Two equipment boxes under a vehicle are bent from 4 mm mild steel sheet and are open at both ends. Each end must be closed. The trough measures 460 mm across its outer walls and 270 mm from its underside to the top of its lips, and its lower bends have an outer radius of 10 mm. The lips are pulled up flat against the vehicle's frame, and nothing at the ends may hold them off. The box's contents rest on the trough alone, so the closure only keeps out dust and oil and holds the walls square. Make 48 a year.

Since the plate carries no equipment, it takes the trough's own sheet: 4 mm S235. Equal thickness and material make an easy corner weld with little distortion.

The plate covers the trough's end face instead of fitting between the walls. It then needs no close fit, and the weld runs round an outside corner that a torch reaches easily. Its outline follows the trough: 460 mm wide, with the two lower corners rounded by 10 mm to match the bends.

The height is 269 mm, 1 mm less than the trough. That keeps its upper edge below the top of the lips, so they seat on the frame even if the plate is welded on slightly high. But it leaves a slit under the frame, 1 mm high and 460 mm long, that lets in dust and oil, so the plate alone doesn't close the end. Once the box is screwed up, the slit is therefore filled from outside with a bead of oil-resistant sealant, which can't hold the lips off. The bead runs from lip to lip, 6 mm past the plate at each side, because the lips' bends leave a small gap there too. It has to be cut whenever the box is taken down, and laid anew afterwards.

It is a plain laser-cut blank without bends or holes, the same for all four ends. It is coated together with its trough after welding.

The model, in build123d:

```python
"""Box end."""

from build123d import *

UNDERSIDE = 370
BOX_L = 460
BOX_BOTTOM = 100
BOX_T = 4
BOX_H = UNDERSIDE - BOX_BOTTOM


def outline(*points):
    """A closed polygon; a third number rounds that corner, or chamfers it if it is negative."""
    with BuildSketch() as sketch:
        with BuildLine():
            Polyline(*[p[:2] for p in points], close=True)
        make_face()
        for x, y, size in [p for p in points if len(p) > 2]:
            corner = sketch.vertices().sort_by_distance((x, y, 0))[0]
            fillet(corner, size) if size > 0 else chamfer(corner, -size)
    return sketch.sketch


with BuildPart() as end:
    # It ends 1 below the top of the lips; sealant fills that slit once the box is screwed up
    extrude(outline((-BOX_L / 2, 0, 2.5 * BOX_T), (BOX_L / 2, 0, 2.5 * BOX_T), (BOX_L / 2, BOX_H - 1), (-BOX_L / 2, BOX_H - 1)), BOX_T, dir=(0, 0, 1))

result = end.part
```
